When the owner lifts the robot out of the pool, the water in its hull has to run out through the floor. While the pump runs, the same holes must stay shut, or the robot sucks in unfiltered water. This part does both, without power.

Take the midpoint between the two drain holes as datum, moved 4 mm forward. The holes are 12 mm across, at 9 mm left and right and 4 mm back. Two holes of 3.4 mm for holding the part lie 12 mm left and right and 14 mm forward. The hull's floor is 3 mm thick here. On its underside is a recess 41.2 mm wide and 37.2 mm long, centred 2 mm forward and 1.2 mm deep; nothing may hang below it when shut. Suction reaches about 0.05 bar. Expect pool chemicals, sand and 5 to 40 °C. Quantity: 40,000 a year, two per robot.

A soft sheet under the holes does the whole job: suction pulls it up against the floor, and draining water pushes it down. It is pressed in silicone, which stays supple in pool water and lets the flap and its fixings be one piece.

The sheet is 1 mm thick, so it lies 0.2 mm inside the 1.2 mm recess. At 0.05 bar each 12 mm hole loads it with only 0.6 N. Its outline, 40 x 36 mm, leaves 0.6 mm all round in the recess and covers at least 5 mm beyond the holes.

Two studs of 3.4 mm stand near the front edge, so the rear hangs free and bends open. Each has a barb 4.8 mm across just above the 3 mm floor. The tapered tip goes through first and the soft barb is pulled after it, with no screw or glue. A tip that ended 3.2 mm above the barb's underside would be too short for that: it would jam in the 3.4 mm hole after 1.2 mm, 1.8 mm below the floor's upper face, where nothing can grip it. So each tip runs on as a tail 2.8 mm across that ends 15 mm above the barb's underside. Then 10 mm of it stands out of the floor to pull on, and it is cut off 3 mm above the floor once the barb has seated.

The model, in CadQuery:

```python
"""Drain flap."""

import cadquery as cq

FLOOR = (7, 10)

DRAIN_FLAP = (40, 36)
DRAIN_FLAP_AT = (0, 2)
DRAIN_STUDS = [(-12, 14), (12, 14)]
FLAP_T, FLAP_R, STUD_HOLE = 1, 4, 3.4
TAIL_D, TAIL_END = 2.8, 15  # the stud's pull tail; its end over the barb's underside, cut back to 3 once the barb has seated


def flap_stud(at, wall):
    """A soft stud on a flap, whose barb is pulled through a wall by its tail."""
    r, tail = STUD_HOLE / 2, TAIL_D / 2
    return (
        cq.Workplane("XZ")
        .polyline([(0, 0), (r, 0), (r, wall), (r + 0.7, wall), (r + 0.7, wall + 0.8), (tail, wall + 2.5), (tail, wall + TAIL_END), (0, wall + TAIL_END)])
        .close()
        .revolve(360, (0, 0), (0, 1))
        .translate(at)
    )


flap = (
    cq.Workplane("XY")
    .center(*DRAIN_FLAP_AT)
    .rect(*DRAIN_FLAP)
    .extrude(FLAP_T)
    .edges("|Z")
    .fillet(FLAP_R)
)
for x, y in DRAIN_STUDS:
    flap = flap.union(flap_stud((x, y, FLAP_T), FLOOR[1] - FLOOR[0]))

result = flap
```
